On a belt that climbs at 19°, this part keeps 450 to 500 mm wide bags straight along one side; its inner face stands 225 to 255 mm from the belt's middle, as the fitter sets it. A flare of the same section, 200 mm long and turned outward by 20°, joins its lower end, and one level arm, 70 mm wide, carries it 295 mm uphill of that joint, with the arm's top 118 mm above the belt. A skewed 50 kg bag can push outward with 200 N at the flare's tip, and 20 are needed a year.

The single arm makes this a beam held at one place, with the push 295 + 188 = 483 mm away: 97 N m sideways. A flat strip, 110 × 4 mm, would see about 330 MPa and bend for good. A 50 × 110 × 4 mm angle sees about 41, counting that its unequal legs make it bend askew.

The tall leg faces the bags, from 12 mm above the belt to 122. The short leg points outward at the top, where no bag can catch it. It lies on the arm and gives it a flat underside to be welded to.

This angle is not a standard rolled size, so it is folded from 4 mm S235 sheet. The model draws the fold sharp; its real inner radius, about 5 mm, would keep the arm's square end out of the corner, so the top edge of that end must be bevelled to clear it. The piece is sawn 520 mm long, so it runs 225 mm past the arm's middle. Its lower end is mitred at 10°, half the flare's turn. With the same cut on the flare the two sections meet edge to edge, and the weld leaves no step on the bags' side.

The model, in CadQuery:

```python
"""Short bag guide, for the belt's right side as one looks uphill.

It is drawn from the top edge of its inner face, at the joint with the flare: X points outward, Y down to the belt, Z uphill.
"""

from math import radians, tan
import cadquery as cq


def tand(degrees):
    return tan(radians(degrees))


BAG_GUIDE = {"w": 50, "h": 110, "wall": 4}
BAG_GUIDE_L = 520
FLARE = 20
w, h, wall = BAG_GUIDE["w"], BAG_GUIDE["h"], BAG_GUIDE["wall"]
length = BAG_GUIDE_L
start = FLARE / 2

# Outer block, mitred at the joint with the flare
member = (
    cq.Workplane("XZ")
    .polyline([(0, 0), (w, w * tand(start)), (w, length), (0, length)])
    .close()
    .extrude(-h)
)

# Clear the inside of the angle, leaving its two legs
inside = cq.Workplane("XY").box(w, h, length, centered=False).translate((wall, wall, 0))
result = member.cut(inside)
```
